- The hand lever of a pipe valve. Datum: stem axis, z = 0 at the hub's underside, y along the arm.
- Steel core, fitted from below: 22 diameter to z = 19, with a 9 mm sleeve to z = 22. Its fork is 17 wide, its sides leaning in 3 degrees, and reaches y = 48; a bridge at y = 41 to 48 has its top at z = 27.5.
- From above: an M5 screw on a 15 mm washer at z = 22, under a cap for a 16 mm hole with a 20 mm head.
- Core's cross pins, 22 long: 5 mm at y 38.5, z 12; 3 mm at y 25, z 23.5.
- Under the hub: a fixed plate, its top at z = -0.5. A stop on it, 12 to 17 mm from the stem's axis, rises to z = 3, and the hub turns over it.
- Finger lever, 7 wide, turns 16 degrees up about the 5 mm pin and must stop there. Its spring, 13 across, needs a seat at y 58.5, z 33.
- Loads: 20 N m with at most 180 N; 200 N sideways at y 135; 250 N grip.
- Sweep at most 190. Wet. 5,000 a year.

With the hand's centre at 125 mm, 20 N m takes 160 N, so the arm reaches 167 mm. Glass-filled nylon keeps that length light, and 5,000 a year suits injection moulding.

The arm is a channel, open underneath, with walls of about 3 mm. It hides the spring and the finger lever's pivot; the lever's grip hangs free for the fingers, at rest some 16 mm below the arm's edge at y = 100. The arm leaves the mould without an undercut, except for the pin holes, which two slides form.

Torque passes through pads along the fork, 0.1 mm clear of each side. The hub's floor, 3 mm thick, lies between core and washer, and the sleeve through it takes the screw's preload. A rib at y = 45 rests on the core's bridge, so a downward push on the arm is held at two places. The pin holes are 0.5 mm oversize: the pins grip the core and hardly load the plastic.

A cross rib at y = 128 stops the finger lever, its edge cut to the lever's slope at 16 degrees. The spring's seat has a spigot to centre the coil.

The model, in build123d:

```python
"""Handle. Stem's axis Z, arm along +Y."""

import math
from build123d import *

CAST_FILLET = 0.6
HUB_D, HUB_H, HUB_ROUND, TAPER = 41.5, 32, 7, 3
ARM_L, ARM_W, TIP_W, TIP_ROUND, BLEND_R = 169, 26.4, 22, 3.5, 42
ARM_RISE, RISE_FROM, DROOP_FROM, BACK_R, ARM_SPAN = 6, 14, 151, 200, (36, 132)
BELLY = [(21.5, 0), (87, 24), (ARM_L, 37.5)]  # the arm's lower edge
BELLY_RADII = (50, 250)
WALL, ROOM_ROUND, RIB_T, RIB_FILLET, DRAFT = 3, 3, 1.8, 0.6, 0.5
ARM_RIBS = ((73, 26), (100, 30), (128, 32))  # place and lower edge; the last stops the trigger
HUB_RIB_Z, SADDLE_Y, SADDLE_T = 4.5, 45, 2.2  # the hub's ribs clear the stop; the saddle rests on the insert's bridge
PIN_PAD_Y, PIN_PAD_L, FORK_PLAY = 34, 30, 0.1  # pads that bear on the insert's fork
PIVOT = (38.5, 12)
PIVOT_D = 5
ANCHOR, ANCHOR_D = (25, 23.5), 3  # with the pivot, it keeps the insert in the handle when that is off the valve
PIN_ROOM = 0.5
CAP_HOLE, CAP_D, CAP_T, PRY_W = 16, 20, 1.5, 4
INSERT_D = 22
INSERT_H = 19
SLEEVE_D = 9  # takes the screw's preload through the floor of the handle's well
FORK_W = 17
FORK_H = 27.5
TRIGGER_W = 7
SQUEEZE = 16
SPRING_Y = 58.5
SPRING_FOOT = 15
SPRING_L = 18
SPRING_PAD, SPIGOT_D, SPIGOT_H = 13.4, 8.5, 3
TRIGGER_BACK = [(27, 7, 2), (36.5, 19.5, 5), (49.5, SPRING_FOOT, 20), (66.5, SPRING_FOOT, 30), (88, 11, 150), (104, 9, 150), (121, 7.8, 150)]
TRIGGER_HOOK = [(149.5, 7, 5.5), (149.5, -3, 1.8), (144.5, -3, 1.8), (144.5, 1.2, 1.8)]
WASHER_Z = INSERT_H + WALL
ON_BASE = (Align.CENTER, Align.CENTER, Align.MIN)


def tan(degrees):
    return math.tan(math.radians(degrees))


def corner(sketch, *points):
    """The sketch's vertices at these points."""
    return [sketch.vertices().sort_by_distance((*p, 0))[0] for p in points]


def top_z(y):
    """Height of the arm's back."""
    return HUB_H + (y - RISE_FROM) * tan(ARM_RISE)


def handle_blank(inset, radius):
    """Hub and arm, solid and not yet cut away underneath; inset gives the room inside."""
    with BuildPart() as blank:
        with BuildSketch() as plan:
            Circle(HUB_D / 2 - inset)
            side = [(ARM_W / 2 - inset, 0), (TIP_W / 2 - inset, ARM_L - inset)]
            Polygon(*side, *((-x, y) for x, y in side[::-1]), align=None)
            fillet([v for v in plan.vertices() if 1 < v.Y < HUB_D], BLEND_R + inset)
        extrude(amount=top_z(ARM_L), taper=TAPER)
        with BuildSketch(Plane.YZ) as back:
            rise, droop = (RISE_FROM, HUB_H - inset), (DROOP_FROM, top_z(DROOP_FROM) - inset)
            Polygon((-HUB_D, 0), (ARM_L + 5, 0), (ARM_L + 5, droop[1]), droop, rise, (-HUB_D, rise[1]), align=None)
            fillet(corner(back, rise, droop), BACK_R)
        extrude(amount=HUB_D, both=True, mode=Mode.INTERSECT)
        top = [f for f in blank.faces() if f.normal_at().Z > 0.9]
        rim = ShapeList(e for f in top for e in f.edges() if sum(e in g.edges() for g in top) == 1)
        fillet(rim.sort_by(Axis.Y)[:-1], radius)
    return blank.part


def beneath(line, radii=()):
    """All that lies under a side outline."""
    with BuildPart() as below:
        with BuildSketch(Plane.YZ) as side:
            Polygon((-100, -100), (300, -100), (300, line[-1][1]), *line[::-1], (-100, line[0][1]), align=None)
            for point, radius in zip(line, radii):
                fillet(corner(side, point), radius)
        extrude(amount=100, both=True)
    return below.part


def handle_skin():
    """The handle's outside: the rounding of its edges dwindles from the hub to the tip."""
    head = handle_blank(0, HUB_ROUND).split(Plane.XZ.offset(-ARM_SPAN[0]))
    tip = handle_blank(0, TIP_ROUND).split(Plane.XZ.offset(-ARM_SPAN[1]), Keep.BOTTOM)
    with BuildPart() as skin:
        add(head)
        loft([head.faces().sort_by(Axis.Y)[-1], tip.faces().sort_by(Axis.Y)[0]], ruled=True)
        add(tip)
        end = skin.faces().sort_by(Axis.Y)[-1]
        fillet(end.edges().sort_by(Axis.Z)[1:], 1)
    return skin.part


def trigger_room():
    """Cuts the last rib to the slope of the squeezed trigger's back."""
    start, end = (Vector(PIVOT) + (Vector(p[:2]) - Vector(PIVOT)).rotate(Axis.Z, SQUEEZE) for p in (TRIGGER_BACK[-1], TRIGGER_HOOK[0]))
    with BuildPart() as room:
        with BuildSketch(Plane.YZ):
            Polygon((start.X, 0), (end.X, 0), (end.X, end.Y), (start.X, start.Y), align=None)
        extrude(amount=TRIGGER_W / 2 + 2, both=True)
    return room.part


def handle_room():
    """The hollow under the hub and the arm, less the screw's well, the ribs, the pads and the spring's seat."""
    with BuildPart() as room:
        add(handle_blank(WALL, ROOM_ROUND))
        with BuildSketch(Plane.XY.offset(HUB_H)):  # ribs that centre the hub on the insert
            with PolarLocations(INSERT_D / 2 - 0.1, 3, 180, 180, endpoint=True):
                Rectangle(HUB_D / 2, RIB_T, align=(Align.MIN, Align.CENTER))
        extrude(amount=HUB_RIB_Z - HUB_H, taper=DRAFT, mode=Mode.SUBTRACT)
        fillet(room.edges(Select.NEW), RIB_FILLET)
        with Locations((0, 0, INSERT_H)):  # the well, whose floor lies on the insert
            Cone(INSERT_D / 2 + 0.2, INSERT_D / 2 + 0.35, HUB_H - INSERT_H, align=ON_BASE, mode=Mode.SUBTRACT)
        with BuildSketch(Plane.XY.offset(top_z(SADDLE_Y))):
            with Locations((0, SADDLE_Y)):
                Rectangle(ARM_W, SADDLE_T)
        extrude(amount=FORK_H - top_z(SADDLE_Y), taper=DRAFT, mode=Mode.SUBTRACT)
        fillet([e for e in room.edges(Select.NEW) if e.center().Z > FORK_H + 0.1], RIB_FILLET)
        for y, z in ARM_RIBS:
            with BuildSketch(Plane.XY.offset(top_z(y))):
                with Locations((0, y)):
                    Rectangle(ARM_W, RIB_T)
            extrude(amount=z - top_z(y), taper=DRAFT, mode=Mode.SUBTRACT)
            fillet(room.edges(Select.NEW), RIB_FILLET)
        with BuildSketch(Plane.XY.offset(HUB_H)):
            with GridLocations(FORK_W + 2 * (FORK_PLAY - HUB_H * tan(TAPER)) + ARM_W, 0, 2, 1), Locations((0, PIN_PAD_Y)):
                Rectangle(ARM_W, PIN_PAD_L)
        extrude(amount=-HUB_H - 1, taper=TAPER, mode=Mode.SUBTRACT)
        seat = SPRING_FOOT + SPRING_L
        with Locations((0, SPRING_Y, seat)):
            Cone(SPRING_PAD / 2, SPRING_PAD / 2 + 0.1, WALL, align=ON_BASE, mode=Mode.SUBTRACT)
        with Locations((0, SPRING_Y, seat - SPIGOT_H)):
            Cone(SPIGOT_D / 2 - 0.1, SPIGOT_D / 2, SPIGOT_H, align=ON_BASE, mode=Mode.SUBTRACT)
            Cone(SPIGOT_D / 2 - 1.4, SPIGOT_D / 2 - 1.5, SPIGOT_H + 0.5, align=ON_BASE)
    return room.part


def pin_holes(room=0, reach=HUB_D):
    with BuildPart() as holes:
        with BuildSketch(Plane.YZ):
            for at, d in ((PIVOT, PIVOT_D), (ANCHOR, ANCHOR_D)):
                with Locations(at):
                    Circle((d + room) / 2)
        extrude(amount=reach, both=True)
    return holes.part


def screw_well():
    """The well for the screw and its washers, with a recess for the cap and a notch to prise it out."""
    depth = HUB_H - CAP_T - WASHER_Z
    with BuildPart() as well:
        with Locations((0, 0, HUB_H - CAP_T)):
            Cone(CAP_D / 2 + 0.1, CAP_D / 2 + 0.2, 2 * CAP_T, align=ON_BASE)
            with Locations((0, CAP_D / 2)):
                Cone(PRY_W / 2, PRY_W / 2 + 0.1, 2 * CAP_T, align=ON_BASE)
        with Locations((0, 0, WASHER_Z)):
            Cone(CAP_HOLE / 2 - depth * tan(DRAFT), CAP_HOLE / 2, depth, align=ON_BASE)
        with Locations((0, 0, INSERT_H)):
            Cone(SLEEVE_D / 2 + CAST_FILLET + 0.1, SLEEVE_D / 2 + 0.15, WALL, align=ON_BASE)
    return well.part


with BuildPart() as handle:
    add(handle_skin())
    for cut in (handle_room(), beneath(BELLY, BELLY_RADII), trigger_room(), pin_holes(PIN_ROOM), screw_well()):
        add(cut, mode=Mode.SUBTRACT)

result = handle.part
```
